- Job: turn the line of a robot arm by 90°, from the elbow joint's output into the forearm, and let seven loose wires through.
- Datum: the shoulder where the elbow joint's seam begins, z out toward that joint. The forearm's seam begins 60.9 mm to the side and 60.9 mm below, and faces sideways.
- Both neighbours bring the same spigot: 105.9 mm across, 11.5 mm deep, with sixteen radial M4 threads at mid-depth, the first 11.25° from a 3 mm pin. The pin stands 8 mm from the shoulder, on the inner side of the bend.
- A rubber band, 120 mm outside and 2 mm thick, covers the screws at each seam and should lie flush.
- Load: 150 N m driving, up to 350 N m in a brake shock.
- It moves with the arm, so mass counts. It is painted and splash-proof.
- 3,000 a year.

A hollow quarter turn between two short necks does this with one piece. Milled from solid, its curved hollow would be hard to reach; welded from tube, it would warp at the necks. So it is cast in a die, in A356 with T6 treatment.

The hollow is 109.6 mm wide in the middle and narrows to 103 mm toward both necks. No steel core could be drawn out of that, so a sand core forms it. It leaves a 5 mm wall under an outside of 119.6 mm, flush with the bands.

Only the necks are machined. They are 116 mm outside and bored to 106 mm, which leaves 5 mm for the countersunk screw holes. With the holes taken off, 350 N m gives about 11 MPa there. A 3.04 mm slot in each neck's end takes the pin, so the holes line up at once. A 0.5 mm lead-in helps the spigots enter.

CAD program (FreeCAD, mm):

```python
"""Elbow bend."""

import FreeCAD as App
import Part
from FreeCAD import Vector
from math import cos, radians, sin

UPPER_ARM_OFFSET = 176.2  # upper tube beside axis 1
FOREARM_OFFSET = 39.3  # forearm tube beside axis 1
SUNK_HEAD = 2.24  # ISO 10642: head over thread
SUNK_DEPTH = 0.3  # countersunk heads lie so far under a round face
LEAD_IN = 0.5
BAND_T = 2
OUTPUT_SCREWS = 16
SEAM_PIN_D = 3
SEAM_PIN_BACK = 3.5
SEAM_SLOT_W = 3.04
STOCK = 1.5

# Medium joint
R = 60
MID = 76
BAND = 11.5
BORE_R = 53
SCREW = 4
SCREWS = 16
NECK_R = R - BAND_T

BEND_R = UPPER_ARM_OFFSET - FOREARM_OFFSET - MID
BEND_WALL = 5


def polar(r, angle, z=0):
    return Vector(r * cos(radians(angle)), r * sin(radians(angle)), z)


def spaced(count, first=0.0):
    """Angles of count even steps; first is in steps."""
    return [360 * (k + first) / count for k in range(count)]


def radial(r, angles, z):
    """Places round a cylinder whose z points out of it."""
    return [App.Placement(polar(r, a, z), App.Rotation(Vector(0, 0, 1), polar(1, a))) for a in angles]


def turn(outline):
    """Revolves a half section (r, z) about Z."""
    points = [Vector(r, 0, z) for r, z in outline]
    section = Part.Face(Part.makePolygon(points + points[:1]))
    return section.revolve(Vector(0, 0, 0), Vector(0, 0, 1), 360)


def seam_places(r):
    """Between the output screws of the flange."""
    return radial(r, [180 / OUTPUT_SCREWS + a for a in spaced(SCREWS)], BAND / 2)


def neck_holes(seam):
    """Countersunk holes round a neck, under its band."""
    hole_r = (SCREW + 0.2) / 2
    sink_r = (SUNK_HEAD * SCREW + 2 * SUNK_DEPTH) / 2
    depth = NECK_R - BORE_R + 1
    over = 0.5  # the countersink's cone runs on so far outside the neck
    hole = turn([(0, over), (sink_r + over, over), (hole_r, hole_r - sink_r), (hole_r, -depth), (0, -depth)])
    return [hole.transformed((seam * p).toMatrix()) for p in seam_places(NECK_R)]


SEAM_SLOT_DEPTH = SEAM_PIN_BACK + SEAM_PIN_D / 2 + 0.5


def make_pin_slot():
    """The slot in a neck's end that takes the spigot's pin: a seam closes in one position, with its screw holes in line."""
    return Part.makeBox(NECK_R - BORE_R + 2, SEAM_SLOT_W, SEAM_SLOT_DEPTH,
                        Vector(BORE_R - 1, -SEAM_SLOT_W / 2, BAND - SEAM_SLOT_DEPTH))


def neck_bore_outline():
    """The machined bore of a neck, with its lead-in."""
    return [(0, -1), (BORE_R, -1), (BORE_R, BAND - LEAD_IN), (BORE_R + LEAD_IN, BAND), (0, BAND)]


def make_neck_bore():
    return turn(neck_bore_outline()).fuse(make_pin_slot()).removeSplitter()


BEND_SEAMS = (
    App.Placement(),
    App.Placement(Vector(BEND_R, 0, -BEND_R),
                  App.Rotation(Vector(0, 0, 1), Vector(0, -1, 0), Vector(1, 0, 0), "ZXY")),
)  # toward the elbow joint, toward the forearm


def bend_body(r, neck_r, neck):
    """A quarter turn of radius r between two necks."""
    section = Part.Face(Part.Wire(Part.makeCircle(r)))
    body = section.revolve(Vector(BEND_R, 0, 0), Vector(0, -1, 0), 90)
    cylinder = Part.makeCylinder(neck_r, neck)
    necks = [cylinder.transformed(seam.toMatrix()) for seam in BEND_SEAMS]
    return body.multiFuse(necks).removeSplitter()


def bend_room():
    """The bend's hollow as cast: it narrows toward both necks."""
    wide, narrow = R - 0.2 - BEND_WALL, BORE_R - STOCK
    sections = []
    for step, r in zip(range(0, 91, 15), (narrow, wide - 0.8, wide, wide, wide, wide - 0.8, narrow)):
        section = Part.Wire(Part.makeCircle(r))
        section.Placement = App.Placement(Vector(0, 0, 0), App.Rotation(Vector(0, 1, 0), -step), Vector(BEND_R, 0, 0))
        sections.append(section)
    return Part.makeLoft(sections, True, False, False, 8)


def make_elbow_bend():
    bend = bend_body(R - 0.2, NECK_R, BAND)
    bore = make_neck_bore()
    for seam in BEND_SEAMS:
        bend = bend.cut(bore.transformed(seam.toMatrix()))
    bend = bend.cut(bend_room())
    for seam in BEND_SEAMS:
        bend = bend.cut(neck_holes(seam))
    return bend


result = make_elbow_bend()
Part.show(result)
```
